A split nylon ring, 115 mm across and 11.4 mm long, covers the service gap in a robot's elbow. It needs something round it that keeps it shut, hides its 0.8 mm slit and keeps dust out. The gap is 12 mm wide between two round housings, the smaller 117 mm across, and the outside should finish level with that one. To get there the part has to pass over a collar of 121.4 mm, and a technician must be able to roll it aside by hand. At one of the two places in each robot, a housing turns beside it at up to 150° a second and must stay clear. Indoor use with occasional splashes. The yearly need is 300.

Only an elastic closed band can pass a 121.4 mm collar and still hold a 115 mm ring. EPDM rubber does this easily: from a bore of 112 mm the stretch over the collar is 8.4 %. Before fitting, the bore is 3 mm smaller than the ring, so the band sits on it with 2.7 % of stretch, presses on it and holds the slit closed without adhesive. A bore only 0.6 mm smaller than the ring would leave 0.5 % of stretch, and the bore of extruded tube this wide can vary by more than 0.6 mm, so some bands would sit loose.

The band lies free at 114 mm outside, and its wall of 1 mm is sized for its place on the 115 mm ring: 115 + 2 × 1 = 117 mm, level with the smaller housing. A wall of 1.3 mm would measure about 117.6 mm there, and stand 0.3 mm proud of that housing all round. The length matches the ring at 11.4 mm, less some 0.15 mm that the stretch takes up. That leaves at least 0.3 mm at each edge, so the turning housing does not rub the rubber or roll it off.

The section is the same all along, so bands are cut from extruded tube. 300 a year need no mould.

The part in build123d (millimetres):

```python
"""Elbow band, as cut. It is stretched onto the slide ring."""

from dataclasses import dataclass
from build123d import *

@dataclass(frozen=True)
class Module:
    """One size of joint. z runs along its axis toward the output, from the gear's seat; the branch points along +x."""
    name: str
    d: float  # housing
    wall: float
    branch_z: float  # seat to the branch's axis
    branch_x: float  # axis to the branch's face
    branch_d: float
    sleeve: float  # the housing reaches so far over the gear's flange
    cap_top: float  # seat to the top of the cap
    flange_d: float  # keyhole flange
    flange_t: float
    face: float  # seat to the keyhole flange's face
    lip: float
    hub_d: float
    hub_h: float
    key_r: float  # keyhole screws: circle, thread, length, the hole for the head
    key_m: int
    key_len: int
    key_hole: float
    lock_m: int  # locating screw
    lock_len: int
    gear_size: int  # strain wave gear
    gear_d: float
    gear_t: float
    gear_r: float
    gear_n: int
    gear_m: int
    gear_len: int
    body_d: float
    body_len: float
    out_z: float
    out_d: float
    out_r: float
    out_n: int
    out_pair: float  # the screws stand in pairs, so many degrees apart
    out_m: int
    out_len: int
    in_z: float
    in_d: float
    in_r: float
    in_m: int
    in_len: int
    gear_bore: float
    gear_grams: tuple
    stator_d: float  # frameless motor
    stack: float
    winding: float
    rim: float
    air_d: float
    rotor_bore: float
    motor_nm: float
    motor_rpm: int
    motor_grams: tuple
    phase_d: float  # each of its three PTFE leads
    clutch: tuple  # the brake's wave spring: turns, free height, newtons as set
    carrier_z: float  # seat to the bearing carrier
    carrier_t: float
    post_r: float  # standoffs
    post_m: int
    posts: tuple
    board_d: float
    core: "Core"
    rated: float  # the less of the gear's mean torque limit and what the motor gives through it without end
    peak: float  # the gear's limit for starting and stopping
    speed: float


@dataclass(frozen=True)
class Core:
    """What sits on a rotor's tail and runs through it. Shoulder and elbow share one set."""
    name: str
    tail_d: float
    tail_bore: float
    bearing: str
    bearing_d: float
    bearing_w: float
    inner_ring_d: float
    float_bore: float  # the wave washer behind the bearing's outer ring, its sheet, and its newtons as fitted
    float_sheet: float
    float_n: float
    wave_d: float  # the brake's wave spring, its height as set, and its strip
    wave_t: float
    wave_strip: float
    friction_d: float
    friction_t: float
    lining_bore: float
    star_r: float
    ring_d: float  # encoder rings
    tube_d: float
    tube_wall: float
    tube_flange_d: float
    steady: str  # the flanged ball bearing beside the output encoder's ring, and its bore
    journal_d: float
    wire_d: float  # the 48 V pair, PTFE: AWG 12 up to the elbow, AWG 16 after its fuse
    lead_hole: float  # in the carrier, one for each motor lead
    pole_pitch: float  # of the 48 V screw terminals

    @property
    def tail_seat_d(self):
        return self.tail_d - 2

    @property
    def tube_seat_d(self):
        return self.tube_d - 1

    @property
    def tube_bore(self):
        return self.tube_d - 2 * self.tube_wall

    @property
    def steady_d(self):
        return self.journal_d + 6

    @property
    def guide_d(self):
        return self.tube_bore - 1


BIG_CORE = Core(
    "Large", tail_d=25, tail_bore=20, bearing="6805", bearing_d=37, bearing_w=7, inner_ring_d=28.8, float_bore=31, float_sheet=0.55, float_n=60,
    wave_d=35, wave_t=2.5, wave_strip=0.35, friction_d=44, friction_t=1.5, lining_bore=30, star_r=32, ring_d=42,
    tube_d=18, tube_wall=2, tube_flange_d=40, steady="F6703", journal_d=17, wire_d=3, lead_hole=5, pole_pitch=11)
ELBOW = Module(
    "Elbow", d=120, wall=4.5, branch_z=57, branch_x=70, branch_d=117, sleeve=9, cap_top=129,
    flange_d=113, flange_t=6, face=24, lip=3, hub_d=79, hub_h=7, key_r=50, key_m=5, key_len=16, key_hole=10.4, lock_m=4, lock_len=16,
    gear_size=25, gear_d=115, gear_t=9, gear_r=51, gear_n=12, gear_m=4, gear_len=12, body_d=90, body_len=28.5, gear_bore=29, gear_grams=(1350, 430, 200),
    out_z=20, out_d=76, out_r=28.5, out_n=12, out_pair=30, out_m=5, out_len=12, in_z=34.5, in_d=42, in_r=17.75, in_m=3, in_len=25,
    stator_d=85, stack=18, winding=5.5, rim=2.2, air_d=63, rotor_bore=51, motor_nm=2, motor_rpm=2600, motor_grams=(430, 166), phase_d=2, clutch=(2, 4.3, 145),
    carrier_z=67, carrier_t=5, post_r=49, post_m=4, posts=(22, 13, 10), board_d=108, core=BIG_CORE, rated=140, peak=204, speed=150)
SLIDE_RING_T, BAND_T, BAND_SQUEEZE = 1, 1, 1.5  # the free band's bore is smaller than the ring by twice the squeeze


def ring(outer, inner, length):
    with BuildPart() as part:
        with BuildSketch():
            Circle(outer / 2)
            Circle(inner / 2, mode=Mode.SUBTRACT)
        extrude(amount=length)
    return part.part


def spanner_gap(m):
    return m.face - m.flange_t - m.gear_t


def cover_length(m):
    return spanner_gap(m) + m.flange_t - m.lip - 0.6


m = ELBOW

bore = m.flange_d + 2 * (SLIDE_RING_T - BAND_SQUEEZE)

result = ring(bore + 2 * BAND_T, bore, cover_length(m))
```
